This part carries the swivelling stem of a mower's caster, and tells the mower that it has been picked up: it drops 5 mm, with a magnet, when the wheel leaves the ground.

Datum: stem axis, underside of the lower bearing.
- Two bearings, 8 x 16 x 5 mm, have their undersides at 0 and 15 mm. A 10 mm spacer keeps their inner rings apart. The 8 mm stem pushes up on the lower one and hangs from the upper one. Its washer and screw reach 23 mm.
- The chassis pocket's ceiling is at 28 mm. The pocket will be shaped round your part, within 13 mm of the axis to the sides and rear, and 22 mm toward the sensor.
- The sensor is above the ceiling, 14.5 mm ahead of the axis. The magnet is 6 x 3 mm.
- A plate 5 mm below the datum ends the drop. Its slot is 17 mm wide.

Load: 45 N upward, 24 mm off the axis. Wet, gritty surroundings. 60,000 a year.

The part must slide freely, hold bearings firmly and never turn. PA6-GF30 slides without grease and is stiff at the seats; moulding forms every face in one shot.

The load off the axis gives 1.1 N m, so the bearings, 15 mm apart, each take 72 N sideways. On 16 x 5 mm of seat that is under 1 MPa.

Each seat ends at a shoulder, where the bore narrows to 14 mm. The lower shoulder takes the wheel's push and passes it to the ceiling through the top face. Shoulders 10 mm apart, exactly the length of the spacer, would leave no room for error: if they come out of the mould further apart, or swell in the wet, the stem's screw squeezes the balls and the caster swivels stiffly. So the upper shoulder is at 14.7 mm, 0.3 mm below its bearing, which is pressed in only until it meets the spacer. The bearing's tight seat carries the hanging caster, with the shoulder as a stop.

The body is 22 mm wide, so its foot lands on the plate on both sides of the slot. A nose reaches 19.5 mm forward. It carries the magnet in a 3.2 mm deep pocket in the top, and keeps the part from turning in its guide, so the magnet stays under the sensor. The nose is hollow from below, to keep the walls even and free of sink marks. If it ended at one height, under the magnet, the top beside the magnet would be 5.5 mm thick, against 2 to 3 mm in the nose's walls, and could sink. So on both sides of the magnet the hollow runs on to 2.5 mm below the top face, leaving 2 mm round the magnet's pocket.

The model, in OpenSCAD:

```openscad
// Cartridge. Holds a stem's two bearings, and drops with its magnet when the mower is lifted.
//
// X is ahead, and Z is up from the ground: the underside of the lower bearing, the brief's datum, is at z = 97.

$fn = 96;

RIB_DRAFT = 0.6;
SEAT_LAND = 2.6;  // the part of a moulded seat that has no draft
END_PLAY = 0.3;  // the upper bearing's outer ring stands this far off its shoulder
ROD_TOP_Z = 117;
CARTRIDGE_Z = 97;
CARTRIDGE_D = 22;
TOWER_Z = 125;
LIFT_MAGNET_X = 14.5;
eps = 0.01;

function unit(v) = v / norm(v);
function left(v) = [-v.y, v.x];
function reversed(list) = [for (i = [len(list) - 1 : -1 : 0]) list[i]];

// The points of a plan, moved in by inset. Its [x, y, radius] corners run anticlockwise.
function outline(corners, inset) =
    let (n = len(corners), points = [for (c = corners) [c.x, c.y]])
    [for (k = [0 : n - 1])
        let (
            before = unit(points[k] - points[(k + n - 1) % n]),
            after = unit(points[(k + 1) % n] - points[k]),
            miter = left(before + after) / (1 + before * after),
            turn = atan2(cross(before, after), before * after),
            radius = sign(turn) * corners[k][2],  // negative at an inner corner
            start = atan2(before.y, before.x),
            steps = ceil(abs(turn) / 360 * $fn)
        )
        each radius == 0
            ? [points[k] + inset * miter]
            : [for (i = [0 : steps])
                let (a = start + turn * i / steps)
                points[k] + radius * miter - (radius - inset) * [-sin(a), cos(a)]]
    ];

// A solid through one outline at two [height, inset] levels, the lower first.
module stack(corners, lower, upper) {
    bottom = outline(corners, lower[1]);
    top = outline(corners, upper[1]);
    n = len(bottom);
    polyhedron(
        points = [
            for (p = bottom) [p.x, p.y, lower[0]],
            for (p = top) [p.x, p.y, upper[0]]
        ],
        faces = [
            [for (i = [0 : n - 1]) i],
            for (i = [0 : n - 1])
                let (j = (i + 1) % n)
                each [[i, n + i, n + j], [i, n + j, j]],
            [for (i = [n - 1 : -1 : 0]) n + i]
        ],
        convexity = 4
    );
}

// An outline raised from root to tip, narrowing by its draft.
module prism(corners, root, tip, draft) {
    wide = [root, 0];
    narrow = [tip, abs(tip - root) * tan(draft)];
    if (tip > root)
        stack(corners, wide, narrow);
    else
        stack(corners, narrow, wide);
}

// A cored hole, d across at its narrow end.
module bore(x, y, narrow, wide, d) {
    h = wide - narrow;
    translate([x, y, narrow])
        cylinder(h = h, r1 = d / 2, r2 = d / 2 + h * tan(RIB_DRAFT));
}

// The [radius, z] corners of a moulded seat from its floor to its chamfered mouth, and on through the face.
function bearing_seat(d, floor_z, mouth) =
    let (
        way = sign(mouth - floor_z),
        r = d / 2 - 0.04,
        wide = r + (abs(mouth - floor_z) - SEAT_LAND) * tan(RIB_DRAFT)
    )
    [
        [r, floor_z],
        [r, floor_z + way * SEAT_LAND],
        [wide, mouth - way * 0.4],
        [wide + 0.4, mouth],
        [wide + 0.4, mouth + way * eps]
    ];

// The cartridge's outline about the stem.
function tower_plan() =
    let (r = CARTRIDGE_D / 2)
    [
        [-r, -r, r - 0.5],
        [r * 0.8, -r, 6],
        [LIFT_MAGNET_X + 5, -4, 3],
        [LIFT_MAGNET_X + 5, 4, 3],
        [r * 0.8, r, 6],
        [-r, r, r - 0.5]
    ];

module bearing_seats() {
    shoulder_z = ROD_TOP_Z - 5 - END_PLAY;
    rotate_extrude()
        polygon([
            [0, CARTRIDGE_Z - eps],
            each reversed(bearing_seat(16, CARTRIDGE_Z + 5, CARTRIDGE_Z)),
            [7, CARTRIDGE_Z + 5],
            [7.11, shoulder_z],
            each bearing_seat(16, shoulder_z, TOWER_Z),
            [0, TOWER_Z + eps]
        ]);
}

module hollow() {
    prism([[17.3, 2.8, 1.5], [7, 8.4, 0.8], [10.4, 0, 9], [7, -8.4, 0.8], [17.3, -2.8, 1.5]],
          CARTRIDGE_Z - eps, TOWER_Z - 2.5, RIB_DRAFT);
}

// stays solid under the magnet and 2 mm round its pocket
module magnet_bed() {
    prism([[18, 10, 0], [6.8, 0, 0], [18, -10, 0]], TOWER_Z - 1, TOWER_Z - 5.5, RIB_DRAFT);
}

module cartridge() {
    difference() {
        stack(tower_plan(), [CARTRIDGE_Z, 0], [TOWER_Z, 0.28]);
        bearing_seats();
        bore(LIFT_MAGNET_X, 0, TOWER_Z - 3.2, TOWER_Z + 1, 6.06);
        difference() {
            hollow();
            magnet_bed();
        }
    }
}

cartridge();
```
